A robot's display housing is a thin steel shell that is closed from behind by a 2 mm cover on the mast; this part gives the cover's screws something to hold. With the screen's centre as origin, the shell's outside reaches 102 mm to each side, 80 mm up and 78 mm down. Its wall is 1.2 mm and its outer corners have a 16 mm radius. A circuit board of 110 × 34 mm on the cover has to pass through, and so does a hand with a 19 mm spanner for two buttons in the shell's top. A 250 N push from the front presses shell and cover together with 223 N and slides them with 113 N. Indoor use; 400 pieces yearly.

The 1.2 mm shell is too thin for threads, so a flat ring of 3 mm steel is welded inside it, and they are painted together. An M3 × 5 screw passes the 2 mm cover and fills all 3 mm of thread.

The ring is 201.6 × 155.6 mm with 14.8 mm corners, which is the inside of the shell. The window is 170 × 138 mm. That lets the board through with room to spare and gives a hand access to the buttons. It leaves 15.8 mm of steel at the sides, where six of the seven threads sit, 91 mm from the middle. The seventh is at the top centre. The lower bar is only 6.8 mm wide and has none.

Pressing loads go straight from ring to cover. The 113 N of sliding load is 16 N for each screw. Laser cutting makes the ring and its tapping holes in one pass.

The model, in CadQuery:

```python
"""Head frame. The origin is straight behind the screen's centre, on the face that meets the cover; y is up and z points to the screen."""

import cadquery as cq

SIDES = (1, -1)  # left, right
SKIN = 1.2
FRAME_T = 3
HEAD_W = 204
HEAD_TOP = 80
HEAD_BOTTOM = -78
HEAD_R = 16
HEAD_SCREWS = [(s * 91, v) for s in SIDES for v in (-68, 0, 70)] + [(0, 73)]


def head_plate(inset, t):
    return (
        cq.Workplane("XY")
        .center(0, (HEAD_TOP + HEAD_BOTTOM) / 2)
        .rect(HEAD_W - 2 * inset, HEAD_TOP - HEAD_BOTTOM - 2 * inset)
        .extrude(t)
        .edges("|Z")
        .fillet(HEAD_R - inset)
    )


window = (
    cq.Workplane("XY")
    .center(0, -1)
    .rect(HEAD_W - 34, HEAD_TOP - HEAD_BOTTOM - 20)
    .extrude(FRAME_T)
    .edges("|Z")
    .fillet(10)
)
holes = cq.Workplane("XY").pushPoints(HEAD_SCREWS).circle(3 / 2).extrude(FRAME_T)

frame = head_plate(SKIN, FRAME_T).cut(window).cut(holes)

result = frame
```
